Round the rotating saw of a pipe cutter stands a housing. Its front and rear are plates; this part makes the roof and both sides. Heights are from the pipe's axis, depths from the housing's front face.

- Front plate, permanently fixed to it: 1104 mm wide, top at 564, upper corners cut off 78 mm at 45°, depth 0 to 10.
- Rear plate, not fixed to it: 1103 wide, top at 563.5, depth 370 to 380. The housing is lowered over it.
- Deck between the sides: 1100 wide, from −458 to −438. The sides cover its edges but don't reach below it.
- Door in the left side, seen from the front: 312 wide, 572 high, about 4 kg, centred at depth 194, height 89. Its hinges take M4 screws at depth 363.5, heights −167.5, −142.5, 320.5 and 345.5, into a bar inside.
- Two M12 eye bolts pass the roof, 250 either side of the axis, at depth 65.
- Chips and dust inside; 60 a year.

Roof and sides are one sheet, so there is no seam along the roof for dust to leave by. It is 3 mm DC01, about 3.05 m long when flat and 380 mm wide. The laser cuts the outline, doorway and holes; a heavy brake then makes four bends of 45°. That needs no special tool for 60 a year.

Bent, it is 1110 mm wide outside and 1022 high. The inside matches the front plate, to which it is welded, and leaves 0.5 mm round the rear plate, so the housing can be lowered on and lifted off. The sides end at −455, lapping the deck's edge by 17 mm.

The doorway is 318 × 578 mm, 3 mm larger than the door on every side. Behind it only 27 mm of sheet remains, too narrow to carry a door alone. The hinge screws therefore pass through 4.5 mm holes into the bar inside. Two 13.5 mm holes in the roof let the eye bolts through.

CAD program (FreeCAD, mm):

```python
"""Hood. y is the height above the pipe's axis; depth runs from the front edge toward -z."""

from math import radians, tan

import FreeCAD as App
import Part
from FreeCAD import Vector

AXIS_Z = 1035
FRONT_Y, REAR_Y, WALL_T, HOOD_T = 410, 790, 10, 3
HOUSING_W = 1110
HOUSING_Z = 580
HOUSING_TOP = 1602
BEVEL = 80
EYE_BLOCK_US = (-250, 250)
EYE_BLOCK_Y = 55
DOOR_W = 312
DOOR_H = 572
DOOR_Y = 604
DOOR_Z = 1124
DOOR_GAP = 3
DOORWAY = (DOOR_W + 2 * DOOR_GAP, DOOR_H + 2 * DOOR_GAP)
HINGE_X = -(DOOR_W + DOOR_GAP) / 2
HINGE_Y = 244
HINGE_HOLE_X = 12
HINGE_HOLE_Y = 12.5
METRIC = {4: (0.7, 4.5, 7, 3, 7, 3.2), 5: (0.8, 5.5, 8.5, 4, 8, 4.7), 6: (1, 6.6, 10, 5, 10, 5.2), 8: (1.25, 9, 13, 6, 13, 6.8),
          10: (1.5, 11, 16, 8, 16, 8.4), 12: (1.75, 13.5, 18, 10, 18, 10.8), 16: (2, 17.5, 24, 14, 24, 14.8),
          20: (2.5, 22, 30, 17, 30, 18), 24: (3, 26, 36, 19, 36, 21.5)}
CLEAR = {d: row[1] for d, row in METRIC.items()}


def housing_outline(inset, foot):
    u, top, bevel = HOUSING_W / 2 - inset, HOUSING_TOP - AXIS_Z - inset, BEVEL - inset * (1 - tan(radians(22.5)))
    side = [(u, foot), (u, top - bevel), (u - bevel, top)]
    return side + [(-x, y) for x, y in side[::-1]]


def hinge_holes(side):
    return [(HINGE_X + side * HINGE_HOLE_X, i * HINGE_Y + j * HINGE_HOLE_Y) for i in (-1, 1) for j in (-1, 1)]


def round_bends(shape, points, r):
    """Fillet the edges along z that stand on the given (x, y) points."""
    middles = [Vector(x, y, (FRONT_Y - REAR_Y) / 2) for x, y in points]
    edges = [e for e in shape.Edges if any(e.CenterOfMass.distanceToPoint(m) < 0.01 for m in middles)]
    return shape.makeFillet(r, edges)


# its front edge is z = 0
outside = housing_outline(0, HOUSING_Z - AXIS_Z)
inside = housing_outline(HOOD_T, HOUSING_Z - AXIS_Z)
points = [Vector(x, y, FRONT_Y - REAR_Y) for x, y in outside + inside[::-1]]
section = Part.Face(Part.makePolygon(points + points[:1]))
hood = section.extrude(Vector(0, 0, REAR_Y - FRONT_Y))

# the sheet is bent with an inside radius of its thickness
hood = round_bends(hood, outside[1:-1], 2 * HOOD_T)
hood = round_bends(hood, inside[1:-1], HOOD_T)

# doorway and hinge holes in the side at -x; the door's width runs along z
side = Vector(-HOUSING_W / 2 - HOOD_T, DOOR_Z - AXIS_Z, FRONT_Y - DOOR_Y)
depth = 3 * HOOD_T
doorway = Part.makeBox(depth, DOORWAY[1], DOORWAY[0], side - Vector(0, DOORWAY[1] / 2, DOORWAY[0] / 2))
doorway = doorway.makeFillet(3, [e for e in doorway.Edges if abs(e.Length - depth) < 0.01])
cutters = [doorway]
for x, y in hinge_holes(-1):
    cutters.append(Part.makeCylinder(CLEAR[4] / 2, depth, side + Vector(0, y, x), Vector(1, 0, 0)))

# eye bolt holes in the top
for u in EYE_BLOCK_US:
    base = Vector(u, HOUSING_TOP - AXIS_Z - 2 * HOOD_T, -WALL_T - EYE_BLOCK_Y)
    cutters.append(Part.makeCylinder(CLEAR[12] / 2, depth, base, Vector(0, 1, 0)))

for cutter in cutters:
    hood = hood.cut(cutter)

result = hood
Part.show(result)
```
